- Driven wheel of a 2.5:1 toothed-belt reduction. The motor's wheel has 20 teeth and flanges.
- Datum: the outer face of the shaft's bearing, on the shaft axis.
- Shaft: 16 mm in diameter, standing out 34.5 mm, with an M6 thread in its end. A 5 × 5 × 25 mm key lies from 5.5 to 30.5 mm, its top 10 mm from the axis.
- The bearing's inner ring is 24.4 mm in diameter outside; nothing else may be touched.
- A plate from 2 to 14 mm has a 36 mm opening round the shaft.
- Belt: HTD 5M, 25 mm wide, centred at 33.5 mm. It is already hung on the motor's wheel when this one goes on.
- Guard: inside faces 43.5 mm above and below the axis, and at 52 mm.
- Torque 18 N m peak, 1,200 rpm.
- 800 a year.

The ratio needs 50 teeth, 78.4 mm across. With the belt's 1.7 mm back this leaves 2.6 mm inside the guard. The wheel has no flanges, so it slides endwise into the hanging loop. The motor's flanged wheel guides the belt.

It is cut from 6061 toothed bar, which saves cutting teeth singly. The 27 mm face is turned to length and the bore reamed true to the teeth.

A 32 mm hub reaches 20 mm back through the plate's opening. Its nose is 23.6 mm in diameter and touches only the bearing's inner ring. The bore ends 0.5 mm beyond the shaft, so a washer and end screw clamp the wheel.

A 64 mm recess houses that screw and leaves a 15 mm web. At 18 N m the key presses the hub with 2,250 N on 40 mm², or 56 MPa.

CAD program (FreeCAD, mm):

```python
"""Large pulley. z = 0 is the inner end of the teeth, 20 mm out from the bearing's face; +z points away from the bearing."""

import math

import FreeCAD as App
import Part
from FreeCAD import Vector

LEAD_IN = 0.5
LARGE_TEETH = dict(count=50, od=78.44, depth=2.05, flat=0.16, root=1.44, flank=2, tip=0.49)  # 50 / 20 = 2.5
SHORT_BELT_W = 25
SHORT_BELT_Y = -80.5
SHORT_FACE = SHORT_BELT_W + 2
BEARING_W = 12
LARGE_BORE, LARGE_RECESS_D, LARGE_WEB = 16, 64, 15
LARGE_HUB, LARGE_NOSE, LARGE_NOSE_L = 32, 23.6, 3  # the nose bears on the inner ring only
DRIVE_KEY_W, DRIVE_KEY_HUB = 5, 10.3  # DIN 6885 A; radius of the hub's keyway
DRIVE_SPAN = 35
UP = Vector(0, 0, 1)


def toothed(count, od, depth, flat, root, flank, tip):
    """The section of a pulley bar: round grooves between lands with rounded edges."""
    r, lean = od / 2, math.radians(flank)
    foot = flat / 2 + root * math.tan(math.pi / 4 - lean / 2)
    along = Vector(math.cos(lean), math.sin(lean), 0)
    across = Vector(-math.sin(lean), math.cos(lean), 0)  # from the groove into the land

    # one side of the groove on +x, from its floor out to the land
    root_centre = Vector(r - depth + root, flat / 2, 0)
    floor_end = Vector(r - depth, flat / 2, 0)
    root_mid = root_centre + (across + Vector(-1, 0, 0)).normalize() * root
    root_end = root_centre + across * root

    offset = across.dot(Vector(r - depth, foot, 0)) + tip
    tip_centre = across * offset + along * math.sqrt((r - tip) ** 2 - offset ** 2)
    outward = tip_centre * (1 / (r - tip))
    tip_start = tip_centre - across * tip
    tip_mid = tip_centre + (outward - across).normalize() * tip
    tip_end = outward * r

    side = [floor_end, root_mid, root_end, tip_start, tip_mid, tip_end]
    a, b, c, d, e, f = [Vector(p.x, -p.y, 0) for p in side]
    pitch = 2 * math.pi / count
    land_mid = Vector(r * math.cos(pitch / 2), r * math.sin(pitch / 2), 0)
    next_angle = pitch + math.atan2(f.y, f.x)
    land_end = Vector(r * math.cos(next_angle), r * math.sin(next_angle), 0)
    tooth = [
        Part.Arc(f, e, d).toShape(),
        Part.LineSegment(d, c).toShape(),
        Part.Arc(c, b, a).toShape(),
        Part.LineSegment(a, floor_end).toShape(),
        Part.Arc(floor_end, root_mid, root_end).toShape(),
        Part.LineSegment(root_end, tip_start).toShape(),
        Part.Arc(tip_start, tip_mid, tip_end).toShape(),
        Part.Arc(tip_end, land_mid, land_end).toShape(),
    ]
    edges = [edge.rotated(Vector(), UP, i * 360 / count) for i in range(count) for edge in tooth]
    return Part.Face(Part.Wire(edges))


def turned(profile):
    """A solid of revolution about z, from (r, z) corners."""
    points = [Vector(r, 0, z) for r, z in profile]
    return Part.Face(Part.makePolygon(points + points[:1])).revolve(Vector(), UP, 360)


def bore_side(d, low, high):
    """(r, z) of a bore with a lead-in at both ends, from the top down."""
    return [(d / 2 + LEAD_IN, high), (d / 2, high - LEAD_IN), (d / 2, low + LEAD_IN), (d / 2 + LEAD_IN, low)]


LARGE_Z = -SHORT_BELT_Y - SHORT_FACE / 2  # middle of the drive shaft to the large pulley's teeth
LARGE_HUB_L = LARGE_Z - DRIVE_SPAN - BEARING_W
LARGE_PROFILE = [
    (LARGE_NOSE / 2, -LARGE_HUB_L), (LARGE_NOSE / 2, LARGE_NOSE_L - LARGE_HUB_L), (LARGE_HUB / 2 - LEAD_IN, LARGE_NOSE_L - LARGE_HUB_L), (LARGE_HUB / 2, LARGE_NOSE_L - LARGE_HUB_L + LEAD_IN),
    (LARGE_HUB / 2, 0),
]
LARGE_RECESS = [(LARGE_RECESS_D / 2 + LEAD_IN, SHORT_FACE), (LARGE_RECESS_D / 2, SHORT_FACE - LEAD_IN), (LARGE_RECESS_D / 2, LARGE_WEB)]

bore = turned([(0, SHORT_FACE), *LARGE_RECESS, *bore_side(LARGE_BORE, -LARGE_HUB_L, LARGE_WEB), (0, -LARGE_HUB_L)])
pulley = turned([(0, -LARGE_HUB_L), *LARGE_PROFILE, (0, 0)])
pulley = pulley.fuse(toothed(**LARGE_TEETH).extrude(UP * SHORT_FACE)).removeSplitter()
pulley = pulley.cut(bore)
keyway = Part.makeBox(DRIVE_KEY_HUB, DRIVE_KEY_W, 2 * SHORT_FACE, Vector(0, -DRIVE_KEY_W / 2, -SHORT_FACE))
pulley = pulley.cut(keyway).removeSplitter()

result = pulley
Part.show(result)
```
